Gas enters a 14-burner heater at the left, where the hose has room to move. It has to be led across to an upright manifold on the right.

Datum: the inlet's axis, which points to the rear, where it crosses this part's centreline.

- The inlet nipple, 21 mm across with a 13 mm bore, is welded to the rear face.
- The manifold's left face is 405 mm to the right. It is 22.2 mm wide and has a 12 mm port at the same height.
- A separate plate will close the left end.
- Gas: 39 kW, about 3.9 m³/h of natural gas at 20 mbar, with little loss.
- It must stay leak-tight next to hot burners for years.
- Quantity: 120 a year.

The run is straight, so a length of tube does it. I choose square 304 tube, 22.2 mm outside: its end is as wide as the manifold, and the nipple's bore gets a flat seat. All joints are welded, so there is no seal to age in the heat.

The wall is 4.76 mm, which takes the welds without burning through. The passage is 12.7 mm square, or 161 mm², and 3.9 m³/h flows through it at under 7 m/s. The pressure that this speed takes up is small against 20 mbar.

The tube is sawn 427 mm long. The right end stays open and is welded round the manifold's port. The left end runs 22 mm past the inlet's axis, so the nipple's weld lies clear of the end plate. One 12 mm hole, drilled in the rear wall only, lets the gas in.

The model, in CadQuery:

```python
"""Gas header."""

import cadquery as cq

GUSSET = 4.76
TUBE_R = 3
MANIFOLD, MANIFOLD_WALL, MANIFOLD_X, GAS_PORT = 22.225, GUSSET, 226, 12
GAS_INLET_X = -190

start, end = -MANIFOLD, MANIFOLD_X - MANIFOLD / 2 - GAS_INLET_X
bore = MANIFOLD - 2 * MANIFOLD_WALL

header = (
    cq.Workplane("YZ", origin=(start, 0, 0))
    .rect(MANIFOLD, MANIFOLD)
    .extrude(end - start)
    .edges("|X")
    .fillet(TUBE_R)
)
header = header.cut(
    cq.Workplane("YZ", origin=(start, 0, 0)).rect(bore, bore).extrude(end - start)
)
header = header.cut(cq.Workplane("XZ").circle(GAS_PORT / 2).extrude(-MANIFOLD))

result = header
```
